Carton dust must stay out of the electrical box in a robot's cast base. The box has an opening of 158 × 436 mm with 12 mm corners, under a flat steel lid of 202 × 480 mm and 3 mm thickness, centred on it. Twelve M6 screws hold the lid, 10 mm inside its edge: measured from the centre they lie at 0 and ±91 mm across, and at 0, ±115 and ±230 mm along, round the rim only. Design the seal between lid and casting for a closed gap of 2 mm; the lid comes off for service, at 5 to 40 °C, and 800 seals are needed a year.

A thin lid held by small screws can't press a hard seal evenly, so I choose closed-cell foam. It follows a painted casting, doesn't soak up moisture and needs little force.

The sheet is 3 mm thick and is squeezed to the 2 mm gap, a third of its height, which leaves some spring for an uneven rim. Nothing hard stops the lid at that gap, and screws pulled tight would crush the foam beside them. So they are turned evenly until the lid's top stands 5 mm above the casting, and thread locker holds them there.

The frame is 202 × 480 mm outside and 22 mm wide, so its inner edge follows the opening and nothing hangs into the box. Twelve 6.6 mm holes let the screws pass. Inside each hole 8.7 mm of foam remains, an unbroken band between screws and box.

A steel-rule die cuts outline, opening and holes in one stroke. The piece is flat and needs no moulding tool.

CAD program (OpenSCAD, mm):

```openscad
// Lid gasket.

$fn = 96;

CLEAR_M6 = 6.6;
LID_X = [452, 654];
GASKET_FREE = 3;
LID_Y = [-352, 128];
LID_RIM = 22;
LID_EDGE = 10;

function length_of(span) = span[1] - span[0];

size = [length_of(LID_X), length_of(LID_Y)];

function spread(span) =
    let (count = ceil(span / 120))
    [for (k = [0 : count]) span * (k / count - 0.5)];

// Round a cover, 120 apart at most.
module rim_screws(size) {
    xs = spread(size[0] - 2 * LID_EDGE);
    ys = spread(size[1] - 2 * LID_EDGE);
    last_x = len(xs) - 1;
    last_y = len(ys) - 1;

    for (x = xs, y = [ys[0], ys[last_y]])
        translate([x, y]) children();
    for (x = [xs[0], xs[last_x]], k = [1 : last_y - 1])
        translate([x, ys[k]]) children();
}

module panel(size, radius) {
    offset(r = radius)
        square([size[0] - 2 * radius, size[1] - 2 * radius], center = true);
}

linear_extrude(height = GASKET_FREE)
    difference() {
        panel(size, 6);
        panel([for (s = size) s - 2 * LID_RIM], 12);
        rim_screws(size) circle(d = CLEAR_M6);
    }
```
